- Soft foot on a drone's tubular skid; four share a 100 kg aircraft.
- Tube: 28 mm outside, black anodised. The foot's place is a level straight about 43 mm long, between bends of 62 mm radius.
- It is pushed on from the tube's end, so it must pass those bends.
- The tube's axis should stand 25 to 35 mm above the ground.
- Landings: take 3 g, on soil, concrete or a wet truck bed.
- It must not creep along the tube or need tools.
- Sun, fertiliser, hosing.
- 1,600 a year.

I choose EPDM because it stands sun, water and fertiliser salts, and it stretches enough to go round the bends. At 1,600 a year a pressed rubber ring is a simple moulding: the mould parts along the axis and a core enters from each end.

A 27.4 mm bore on the 28 mm tube grips by stretch alone. Both ends of the bore flare to 28.8 mm, which starts the pad on the tube and eases it where the 44 mm length meets the bends.

The outside is 62 mm across, leaving 17 mm of rubber under the tube. At 3 g each foot takes 736 N, and over the tube's shadow of 28 x 44 mm that is 0.6 MPa, gentle for rubber. Two grooves 3 mm deep run round the tread, and the ends are rounded off.

The part in FreeCAD (millimetres):

```python
"""Foot pad."""

import math
import FreeCAD as App
import Part
from FreeCAD import Vector

LEG_D = 28
PAD_R = 31
PAD_LONG = 44
PAD_BORE = 27.4


def outline(points):
    """A face through the points (x, z) or (x, z, corner radius), on the XZ plane."""
    corners, count = [], len(points)
    for k, p in enumerate(points):
        at, before, after = (Vector(q[0], 0, q[1]) for q in (p, points[k - 1], points[(k + 1) % count]))
        if len(p) < 3:
            corners.append((at,))
            continue
        a, b = (before - at).normalize(), (after - at).normalize()
        half = math.acos(a.dot(b)) / 2
        reach = p[2] / math.tan(half)
        corners.append((at + a * reach, at + (a + b).normalize() * (p[2] / math.sin(half) - p[2]), at + b * reach))
    edges = []
    for corner, following in zip(corners, corners[1:] + corners[:1]):
        if len(corner) == 3:
            edges.append(Part.Arc(*corner).toShape())
        edges.append(Part.makeLine(corner[-1], following[0]))
    return Part.Face(Part.Wire(edges))


def spun(points):
    """A solid of revolution from (radius, height) points."""
    return outline(points).revolve(Vector(0, 0, 0), Vector(0, 0, 1), 360)


half = [(PAD_BORE / 2, PAD_LONG / 2 - 5), (LEG_D / 2 + 0.4, PAD_LONG / 2), (PAD_R - 6, PAD_LONG / 2 - 1, 3), (PAD_R, 14, 4), (PAD_R, 9.5, 1),
    (PAD_R - 3, 8.5, 0.8), (PAD_R - 3, 6.5, 0.8), (PAD_R, 5.5, 1)]
pad = spun(half + [(p[0], -p[1], *p[2:]) for p in reversed(half)])

result = pad
Part.show(result)
```
